- A loose lid for a 19 L waste pail. Liquid enters through a pipe and vapour is drawn off through a hose.
- Pail rim: 306 mm outside, 294 mm inside. The lid must locate on it and lift off by hand.
- Drain pipe: 50 mm outside, vertical, lowered through the lid after the pail is in place. The lid may be turned to meet it.
- Hose connection: a 112 mm square flange with a 98.6 mm bore and four M4 screws on an 88 mm square, with nuts below. Its hose and clamp reach 62 mm from the centre.
- Room: 340 mm diameter.
- Resist and PGMEA, liquid and vapour, at 20 to 25 °C; 125 Pa of suction.
- 40 a year.

Polypropylene stands up to resist and PGMEA. Forty lids a year do not pay for a mould, so each is routed from 20 mm sheet.

A groove from 292 to 308 mm diameter takes the pail's rim with 1 mm of play on each side. The 3 mm skirt outside it makes the lid 314 mm across. Inside the rim the lid drops to a 3 mm web, thin enough for short M4 screws and nuts.

The hose port is 92 mm, smaller than the flange's bore, so the flange rests on the lid all round. It sits near the middle, and the pipe hole lies 117 mm away near the rim. That leaves 30 mm between pipe and hose clamp. The pipe hole is 52 mm, 1 mm clear all round, so the pipe drops in easily and little air leaks past. The rim's top edges are rounded to 3 mm for the hands.

CAD program (CadQuery, mm):

```python
"""Bucket lid. The groove under the rim takes a 19 L pail."""

import math
import cadquery as cq

CLEAR = {3: 3.4, 4: 4.5, 5: 5.5, 6: 6.6}
PORT_HOLE = 92
DUCT_PITCH = 88
LID_D = 314
LID_H = 20
LID_WEB = 9
LID_RIM = 15
LID_EDGE = 3
LID_PORT, LID_TURN = (-15, -5), -33
LID_DRAIN, LID_T, LID_GROOVE = (70, 75), 3, 8
DRAIN_D = 50

r, plug = LID_D / 2, LID_D / 2 - LID_T - LID_GROOVE
p = (
    cq.Workplane("XZ")
    .polyline([
        (0, LID_WEB - LID_T),
        (plug, LID_WEB - LID_T),
        (plug, LID_H - LID_T),
        (r - LID_T, LID_H - LID_T),
        (r - LID_T, 0),
        (r, 0),
        (r, LID_H),
        (r - LID_RIM, LID_H),
        (r - LID_RIM, LID_WEB),
        (0, LID_WEB),
    ])
    .close()
    .revolve(360, (0, 0, 0), (0, 1, 0))
    .faces(">Z").edges().fillet(LID_EDGE)
)
p = p.faces(">Z").workplane(origin=(0, 0, 0)).pushPoints([LID_PORT]).hole(PORT_HOLE)
p = p.faces(">Z").workplane(origin=(0, 0, 0)).pushPoints([LID_DRAIN]).hole(DRAIN_D + 2)
p = (
    p.faces(">Z").workplane(origin=(*LID_PORT, 0))
    .polarArray(DUCT_PITCH * math.sqrt(2) / 2, 45 + LID_TURN, 360, 4)
    .hole(CLEAR[4])
)

result = p
```
